At the lower joint of a locking linkage, one cross pin takes 7.3 kN from two links and hands it to two track rollers, half at each side, while it swings 96° with the links. Measured outward from its middle, it turns in a hardened bush of 11.112 mm bore and 8.4 mm length; each link has a 9.525 mm hole and lies from 4.35 to 7.55 mm, fixed to the pin. Beyond each link runs a roller cup of 12.15 mm bore, filled with 22 loose needles of 1.5 × 5.8 mm, whose floor lies nominally 13.45 mm from the middle; 2,000 pins are needed a year.

The needles roll directly on this pin, so it must be as hard as a bearing ring: 100Cr6, turned, hardened through and ground. All diameters are ground in one holding, to keep rollers and bush in line.

Diameters step down outward, so that the links go on from the ends. The middle is 11.07 mm over 8.7 mm, which gives 0.04 mm of play in the bush, and its shoulders set the links' spacing. The seats are 9.555 mm, a 0.03 mm press. The raceways are 9.11 mm: 12.15 less two needles, less 0.04 mm of play. Being smaller than the links' holes, they aren't scraped in pressing.

The ends reach 13.4 mm from the middle, 26.8 mm in all, just clear of the cups' floors.

The worst bending is at the shoulders. Link and roller centres are 4.55 mm apart, so 3,640 × 4.55 / 85.6 mm³ = 193 MPa, modest for this steel.

The part in build123d (millimetres):

```python
"""Slide pin. It turns with the links, in the rod end's bush; its ends are the rollers' inner raceways."""

from build123d import *

LEAD_IN = 0.4  # chamfer on bores and shaft ends
RUN = 0.04  # running play, off the shaft
PRESS = 0.03  # interference, on the shaft
LINK_T = 3.2
PIN_D, PIN_END_D = 11.112, 9.525
LINK_GAP = 8.7
PLAY = 0.1  # of a roller in its track, and of its needles along the pin
RACE_D = 9.15
ROLL_L = 5.8
LINK_Y = LINK_GAP / 2 + LINK_T  # the links' outer faces

with BuildPart() as pin:
    Cylinder((PIN_D - RUN) / 2, LINK_GAP)
    Cylinder((PIN_END_D + PRESS) / 2, 2 * LINK_Y)
    Cylinder((RACE_D - RUN) / 2, 2 * (LINK_Y + ROLL_L + PLAY / 2))
    chamfer(pin.edges().group_by(Axis.Z)[0] + pin.edges().group_by(Axis.Z)[-1], LEAD_IN)

result = pin.part
```
